A robot's Ø8 h7 tool shaft slides up and down. At the top of its travel a urethane ring on the shaft, Ø13 × 7, meets a fixed nut above. This part sits under the ring and carries it.

Measured up from the shaft's tip, a groove 2.6 mm wide and Ø7 at its floor is centred at 16.25 mm. Its edges are chamfered 0.3 mm. At least 12 mm of shaft must stay free below the part for grippers.

In the worst overrun the ring pushes down with an estimated 700 N. The part must come off with a hand tool when the ring is renewed, and it is seen and wiped. Make 400 a year.

I turn a plain ring from stainless 303, ream it to 8 mm and passivate it. Its outside is Ø13, and between its 0.3 mm chamfers about three quarters of the urethane ring's end is supported.

Two M2.5 set screws, 120° apart, hold it. Each is 3 mm long: 2.5 mm lies in the collar's wall and 0.5 mm reaches the groove's floor, so the screws end flush. The groove's edge backs up the screws' grip, and any burr they raise stays below the sliding diameter. In shear, 700 N on two 3.4 mm² screws is about 103 MPa. The groove's chamfer leaves only 0.2 mm of its wall upright. How well they hold on so shallow an edge is to be proved by a push test.

A height of 4.5 mm leaves 1 mm of metal above and below each thread. With the screws at mid-height, the lower face lies 14 mm above the shaft's tip, which gives grippers 2 mm more than they need.

CAD program (CadQuery, mm):

```python
"""Shaft collar. z runs up from its lower face, which lies 14 mm above the shaft's tip."""

import cadquery as cq

LEAD_IN = 0.3  # chamfer on bores, spigots and shaft ends
SPLINE_D = 8
COLLAR_D = 13
COLLAR_H = 4.5
TAP_D = 2.5  # a thread stands at its major diameter

part = (
    cq.Workplane("XY")
    .circle(COLLAR_D / 2)
    .circle(SPLINE_D / 2)
    .extrude(COLLAR_H)
    .faces("|Z")
    .edges()
    .chamfer(LEAD_IN)
)

# radial taps, from the bore out through the rim
tap = cq.Workplane("YZ", origin=(0, 0, COLLAR_H / 2)).circle(TAP_D / 2).extrude(COLLAR_D)
for angle in (30, 150):
    part = part.cut(tap.rotate((0, 0, 0), (0, 0, 1), angle))

result = part
```
